This part spaces two wrist joints of a robot arm apart. Both joints are standard and can't be altered.

- Inner joint: a spigot, 69.9 mm in diameter and 9.5 mm long, with eight radial M3 threads 4.9 mm from its shoulder. A 4 mm pin stands 1.5 mm out of it, 3.5 mm from the shoulder.
- Outer joint: a socket, 70 mm in bore and 10 mm deep, with eight countersunk M3 holes 5 mm from its mouth and a notch for such a pin.
- Both patterns: pin at 0°, screws at 22.5° and every 45° on.
- Shoulder to mouth: 26 mm.
- Both joints are 80 mm across outside; the line should run on.
- A cable with a 14 × 11 × 10.5 mm plug passes through.
- Bending and twisting to 28 N m.
- The joints must pull up without play.
- 40 a year.

The neighbours set the ends: a socket for the inner joint, a spigot for the outer. Both must be true to one axis, so the part is turned from 6061 tube, then notched and drilled in a jig.

The body is 80 mm outside and 70 mm inside. 28 N m stresses that section by little over 1 MPa; the 5 mm wall is there for the countersunk M3 heads, which go 2 mm deep.

The spigot is 69.92 mm across and 9.5 mm long, so it never bottoms in its socket. Its bore narrows to 58 mm, which gives the M3 threads 6 mm of metal and still passes the plug easily.

Its threads lie 4.9 mm from the shoulder, the socket's countersinks 5 mm. That 0.1 mm makes each screw draw the shoulder tight. A reamed hole for a 4 mm pin and a notch clock the two ends alike.

CAD program (build123d, mm):

```python
"""Wrist extension."""

import math
from collections import namedtuple
from itertools import groupby
from types import SimpleNamespace as Sizes
from build123d import *

WRIST_OFFSET = 126
RING_GAP = 5
SLIP = 0.08
PRESS = 0.02
LEAD_IN = 0.5
BOARD_T = 2
ENCODER_GAP = 1.4
ENCODER_HUB = 3.5
SADDLE = Sizes(wide=8, high=6, foot=1.2, bar=1.5, tunnel=(3.5, 1.6), angles=(60, 180))
BRIDGE = Sizes(beam=4, eye=(9, 6.8), lip=1.2, play=0.3)
KEY, DRAW = Sizes(d=4, long=8, proud=1.5, back=3.5, notch=(4.04, 3, 6)), 0.1
BIG_PLUG = Sizes(outer=122, d=100, deep=14.5, count=8, m=5, screw=20, back=7.5, key=0)
SMALL_PLUG = Sizes(outer=80, d=70, deep=10, count=8, m=3, screw=10, back=5, key=0)
LARGE = Sizes(
    name="Large", plug=BIG_PLUG, d=122, neck=76, out=62, rear=46, cap=72, cap_r=11, ring=12, seat=37,
    gear=Sizes(size=25, od=115, flange=9, pcd=102, count=12, m=4, body=90, depth=27.5, face=21, input=33.5, bore=29, shaft=35,
               out_d=76, out_pcd=57, in_d=42, in_pcd=35.5, in_m=3, torque=(140, 204), grams=(1428, 420, 200)),
    motor=Sizes(od=85, stack=20, ends=5.5, gap_d=63, bore=51, rim=2.2, at=-17.5, torque=2.2, grams=(295, 172, 170)),
    brake=Sizes(d=66, long=14, pcd=58, m=3, disc=50, screw=16, torque=2, grams=(230, 35)),
    flange_t=4, floor=-24, bearing=(25, 37, 7), bearing_name="6805", shoulder=28, tube=(18, 15), web=8, dowel=20,
    gear_screw=20, out_screw=16, shaft_screw=25, standoffs=(25, 8), standoff_pcd=76, lead=(76, 6), lead_plugs=(43, 40),
    hub_end=-17, rings=(56, 40, 34.5), pole_pairs=(64, 32), chip_r=(24.3, 13.5), ring_grams=(88, 26),
    board=100, wire_rows=(36, 44), wire_pitch=7, wire_hole=3.75, wire=3.4, bridge=4, saddle_r=14, rated=140, peak=180)
SMALL = Sizes(
    name="Small", plug=SMALL_PLUG, d=80, neck=50, out=50, rear=31, cap=62, cap_r=14, ring=8, seat=28,
    gear=Sizes(size=14, od=74, flange=7, pcd=64, count=8, m=3, body=54, depth=26, face=19, input=32.5, bore=14, shaft=18,
               out_d=45, out_pcd=34, in_d=27, in_pcd=21, in_m=2.5, torque=(14, 36), grams=(490, 150, 70)),
    motor=Sizes(od=50, stack=8, ends=4, gap_d=35, bore=26, rim=1.6, at=-16.5, torque=0.25, grams=(40, 42, 32)),
    brake=Sizes(d=37, long=10, pcd=31, m=2.5, disc=25, screw=12, torque=0.3, grams=(50, 8)),
    flange_t=3, floor=-23, bearing=(15, 24, 5), bearing_name="6802", shoulder=16.4, tube=(10, 8), web=6, dowel=16,
    gear_screw=16, out_screw=12, shaft_screw=20, standoffs=(20, 6), standoff_pcd=52, lead=(45, 4), lead_plugs=(29.2, 28),
    hub_end=-20, rings=(44, 30, 28.5), pole_pairs=(32, 32), chip_r=(18.4, 11.2), ring_grams=(62, 16),
    board=70, wire_rows=(26, 31), wire_pitch=5, wire_hole=2.15, wire=2.1, bridge=3.3, saddle_r=9.5, rated=14, peak=28)
for j in (LARGE, SMALL):
    j.front = j.out - RING_GAP
    j.ledge = j.seat - j.flange_t
    j.face = j.seat + j.gear.face
    j.input = j.seat - j.gear.input
    j.cartridge = j.gear.body + 4
    j.back = j.floor - j.bearing[2] - 2.5
    j.brake_seat = j.back - 1
    j.shaft_end = j.back - j.brake.long - 0.5 - ENCODER_HUB
    j.board_z = j.back - j.standoffs[0]
    j.ring_z = j.board_z + ENCODER_GAP
    j.boss_z = j.board_z - BOARD_T - j.standoffs[1]
    j.tie_x = j.tube[0] / 2 + BRIDGE.lip + SADDLE.tunnel[0] / 2 + 0.3
EXTENSION = WRIST_OFFSET - SMALL.out - SMALL.neck
METRIC = {2: (0.4,), 2.5: (0.45, 2.9, 4.5, 5.6, 4.7, 2), 3: (0.5, 3.4, 5.5, 6.72, 5.7, 2.5), 4: (0.7, 4.5, 7, 8.96, 7.6, 3), 5: (0.8, 5.5, 8.5, 11.2, 9.5, 4),
          6: (1, 6.6, 10, 13.44, 10.5, 5), 8: (1.25, 9, 13, 17.92, 14, 6), 12: (1.75, 13, 18, 26.88, 21, 10), 16: (1.5,), 20: (1.5,), 22: (1.5,), 24: (1.5,)}
SUNK = 0.3  # countersunk heads lie this far under the face
Z = Vector(0, 0, 1)
UP = (Align.CENTER, Align.CENTER, Align.MIN)
Bore = namedtuple("Bore", "at along d depth kind sink", defaults=("drill", 0))


def polar(r, angle, z=0):
    return Vector(r * math.cos(math.radians(angle)), r * math.sin(math.radians(angle)), z)


def circle_of(pcd, count, z, start=0):
    return [polar(pcd / 2, start + 360 * k / count, z) for k in range(count)]


def plain(points, along, d, depth, kind="drill"):
    return [Bore(Vector(p), along, d, depth, kind) for p in points]


def countersunk(points, along, m, depth):
    return [Bore(Vector(p), along, METRIC[m][1], depth, "drill", METRIC[m][3] + 2 * SUNK) for p in points]


def tapped(points, along, m, depth, blind=False):
    return plain(points, along, m, depth, "blind tap" if blind else "tap")


def pilot_of(hole):
    """Diameter and depth of the drill that goes before a blind tap or reamer."""
    if hole.kind == "blind tap":
        pitch = METRIC[hole.d][0]
        return round(hole.d - pitch + 0.001, 1 if hole.d > 3 else 2), hole.depth + 3 * pitch
    return round(hole.d - (0.2 if hole.d < 13 else 0.5), 1), hole.depth + (hole.kind == "ream")


def drill(holes):
    for _, alike in groupby(holes, lambda h: h[2:]):
        alike = list(alike)
        hole = alike[0]
        with Locations(*[Plane(h.at, z_dir=h.along) for h in alike]):
            Cylinder(hole.d / 2, hole.depth, align=UP, mode=Mode.SUBTRACT)
            if hole.sink:
                Cone(hole.sink / 2, hole.d / 2 - 0.5, (hole.sink - hole.d) / 2 + 0.5, align=UP, mode=Mode.SUBTRACT)
            if hole.kind.startswith("blind"):
                d, depth = pilot_of(hole)
                Cylinder(d / 2, depth, align=UP, mode=Mode.SUBTRACT)
                with Locations((0, 0, depth)):
                    Cone(d / 2, 0, 0.3 * d, align=UP, mode=Mode.SUBTRACT)


def outline(points, plane=Plane.XY):
    """A face from its corners. A third figure breaks that corner: a chamfer, or a radius if it is negative."""
    with BuildSketch(plane) as sketch:
        Polygon(*[p[:2] for p in points], align=None)
        for u, v, size in (p for p in points if len(p) == 3):
            corner = sketch.vertices().sort_by_distance((u, v, 0))[0]
            if size > 0:
                chamfer(corner, size)
            else:
                fillet(corner, -size)
    return sketch.sketch


def half_section(points):
    return outline(points, Plane.XZ)


def point(place, *p):
    return (place * Pos(*p)).position


def way(place, direction):
    return point(place, direction) - place.position


def spokes(plug):
    return circle_of(2, plug.count, 0, 180 / plug.count)


def socket_holes(plug, mouth):
    """Radial screw holes of a socket; z of the mouth points into it."""
    wall = (plug.outer - plug.d) / 2
    return [h for s in spokes(plug) for h in countersunk([point(mouth, s * plug.outer / 2 + Z * plug.back)], way(mouth, -s), plug.m, wall + 1)]


def key_notch(plug, mouth):
    wide, reach, deep = KEY.notch
    with BuildPart() as notch:
        with BuildSketch(Plane(mouth * Rot(0, 0, plug.key))):
            with Locations((plug.d / 2, 0)):
                RectangleRounded(2 * reach, wide, KEY.proud)
        extrude(amount=deep)
    return notch.part


def spigot_holes(plug, z, sense, bore, clock=0):
    """Its threads, and the seat of its pin, which is turned by clock from the socket's own angle."""
    out = polar(1, plug.key + clock)
    return ([h for s in spokes(plug) for h in tapped([s * plug.d / 2 + Z * (z + sense * (plug.back - DRAW))], -s, plug.m, (plug.d - bore) / 2 + 1)]
            + plain([out * plug.d / 2 + Z * (z + sense * KEY.back)], -out, KEY.d - PRESS, KEY.long - KEY.proud + 0.5, "blind ream"))


def spigot(plug, z, sense, bore):
    """Corners of a spigot, from its shoulder over its end to the bore."""
    r, end = (plug.d - SLIP) / 2, z + sense * (plug.deep - 0.5)
    return [(r, z), (r, end, LEAD_IN), (bore / 2, end)]


def flange_pocket(j):
    return j.plug.d - 4 * j.plug.m


EXTENSION_PROFILE = [(SMALL_PLUG.d / 2, 0, LEAD_IN), (SMALL.d / 2, 0), (SMALL.d / 2, EXTENSION), *spigot(SMALL_PLUG, EXTENSION, 1, flange_pocket(SMALL)),
                     (flange_pocket(SMALL) / 2, EXTENSION - 5), (SMALL_PLUG.d / 2, EXTENSION - 5)]
EXTENSION_HOLES = socket_holes(SMALL_PLUG, Location()) + spigot_holes(SMALL_PLUG, EXTENSION, 1, flange_pocket(SMALL))

with BuildPart() as extension:
    revolve(half_section(EXTENSION_PROFILE), Axis.Z)
    drill(EXTENSION_HOLES)
    add(key_notch(SMALL_PLUG, Location()), mode=Mode.SUBTRACT)

result = extension.part
```
